This bracket anchors the link that keeps a toy rover's forearm at a constant slope, and gives the lowered arm its rest. Datum: shoulder axis in the rover's mid-plane; x rearward, y up, z left.

- Post: one peg, 7.62 × 4.9 mm, points up from y = −15.1 at x = −20, z = 0.
- Shoulder axle: 7.35 mm, turning on the datum axis, exposed from z = 9.9 to 25.1.
- Link pin: grips at x = −17.1, y = −10.3, from z = 14.9 to 6.1. The link's face is at z = 15.1.
- Arm rod: z = 5.1 to 9.9, underside 4.9 mm below its axis. Stop it 6° above horizontal, pointing forward.
- An 11 mm radius gear turns on that rod, 20 mm from the shoulder, within z = ±4.4.
- Link force up to 25 N; the pin also twists with 70 N mm.
- Pushed on by hand; 30,000 yearly.

The link pulls about 20 mm to the side of the post, so 25 N makes 500 N mm of twist. One short round peg cannot resist that. I add a second hold: a sleeve 11 mm across and 14.8 mm long on the shoulder axle, joined to the block by a stay 4.8 mm thick.

The sleeve's bore is 7.6 mm at its tightest, so the axle turns freely. The sleeve fills its gap with 0.2 mm at each end and so also spaces the arm from the wall.

The hole for the post's peg runs right through its saddle, which is 5.4 mm high. The saddle is kept low and clears the gear by 0.7 mm with the arm down. The link pin grips in a blind hole 9 mm deep. A lug at the block's front ends in a face sloped at 6°, which meets the rod flat.

The part is moulded in ABS and parted through the stay. One slide forms the seat from below.

The model, in CadQuery:

```python
"""Link bracket. Seen from the left, about the shoulder: it sits on the post's peg, and its sleeve on the shoulder axle keeps it from twisting.
It carries the link's pin and the lug on which the lowered arm rests."""

import math
import cadquery as cq

PITCH = 10
BAR = 9.8
DRAFT, BOX_DRAFT = 1, 0.6
HOLE, MOUTH, MOUTH_DEPTH, LEAD_IN = 7.6, 8.4, 0.6, 0.3
SOCKET_DEPTH = 9
LAND = 2.9
LOCK_D = 11


def polar(radius, degrees):
    return cq.Vector(radius * math.cos(math.radians(degrees)), radius * math.sin(math.radians(degrees)))


def turned(*points):
    """The solid that an outline of (radius, height) sweeps about z."""
    return cq.Workplane("XZ").polyline(points).close().revolve(360, (0, 0, 0), (0, 1, 0))


FOREARM_SLOPE = 31  # the link keeps it
ARM_LOW = 6  # rise of the upper arm on its rest, with the fingertips just off the floor
LINK_AT = 20  # from elbow and shoulder, along the forearm
LINK_PIVOT = polar(LINK_AT, 180 + FOREARM_SLOPE)
BRACKET_Z = (BAR / 2 + 0.2, 12.5, 14.9, 24.9)  # inner face of the block, middle of the stay, outer face, end of the sleeve
BRACKET_SEAT = cq.Plane(origin=(-2 * PITCH, -1.5 * PITCH, 0), xDir=(1, 0, 0), normal=(0, -1, 0))
SEAT_H, STAY_W = 5.3, 4.2


def seat_hole(reach=0.5):
    r = HOLE / 2
    return turned((0, reach), (r + LEAD_IN, reach), (r + LEAD_IN, 0), (r, -MOUTH_DEPTH), (r, -SEAT_H - 0.2), (0, -SEAT_H - 0.2))


inner, middle, outer, end = BRACKET_Z
half, seat, slope = BAR / 2 + 0.3, BRACKET_SEAT.origin, math.tan(math.radians(ARM_LOW))
rest = lambda x: (x, -x * slope - BAR / 2 / math.cos(math.radians(ARM_LOW)))
front, rear, top = LINK_PIVOT.x - half, LINK_PIVOT.x + half, LINK_PIVOT.y + half
low = 2 * middle - outer
parting = cq.Workplane("XY", origin=(0, 0, middle))

block = [(front, seat.y), (rear, seat.y), (rear, top), (front + 3, top), rest(front + 3), rest(front)]
saddle = (  # low, to clear the first idler
    cq.Sketch()
    .push([(seat.x, seat.y + SEAT_H / 2 + 0.05)])
    .rect(2 * half + 0.6, SEAT_H + 0.1)
)
foot = cq.Vector(rear - 1.5, top - STAY_W / 2 - 0.5)
stay = (
    cq.Sketch()
    .push([(foot.x / 2, foot.y / 2)])
    .slot(foot.Length, STAY_W, angle=math.degrees(math.atan2(foot.y, foot.x)))
)
sleeve = cq.Sketch().circle(LOCK_D / 2)

# the block keeps a sharp inner corner towards its inner face
depth = middle - inner
outline = cq.Wire.makePolygon([cq.Vector(x, y, middle) for x, y in block], close=True)
narrowed = outline.offset2D(-depth * math.tan(math.radians(BOX_DRAFT)), "intersection")[0]
inner_block = cq.Solid.makeLoft([outline, narrowed.translate(cq.Vector(0, 0, -depth))], True)

part = parting.polyline(block).close().extrude(outer - middle, taper=BOX_DRAFT).union(cq.Workplane(obj=inner_block))
for sketch, bottom, height, draft in (
    (saddle, -half, outer - 0.4, BOX_DRAFT),
    (stay, low, outer, BOX_DRAFT),
    (sleeve, low, end, DRAFT),
):
    for z in (bottom, height):
        part = part.union(parting.placeSketch(sketch).extrude(z - middle, taper=draft))

r = HOLE / 2
socket = turned(
    (0, 0), (MOUTH / 2, 0), (MOUTH / 2 - 0.02, -MOUTH_DEPTH), (r + 0.07, -MOUTH_DEPTH),
    (r, LAND - SOCKET_DEPTH), (r, -SOCKET_DEPTH), (0, -SOCKET_DEPTH),
)
bore = turned(
    (0, low), (r + LEAD_IN, low), (r, low + LEAD_IN), (r, middle),
    (r + 0.15, end - LEAD_IN), (r + 0.15 + LEAD_IN, end), (0, end),
)
part = (
    part.cut(socket.translate((LINK_PIVOT.x, LINK_PIVOT.y, outer)))
    .cut(cq.Workplane(obj=seat_hole().val().moved(cq.Location(BRACKET_SEAT))))
    .cut(bore)
)

result = part
```
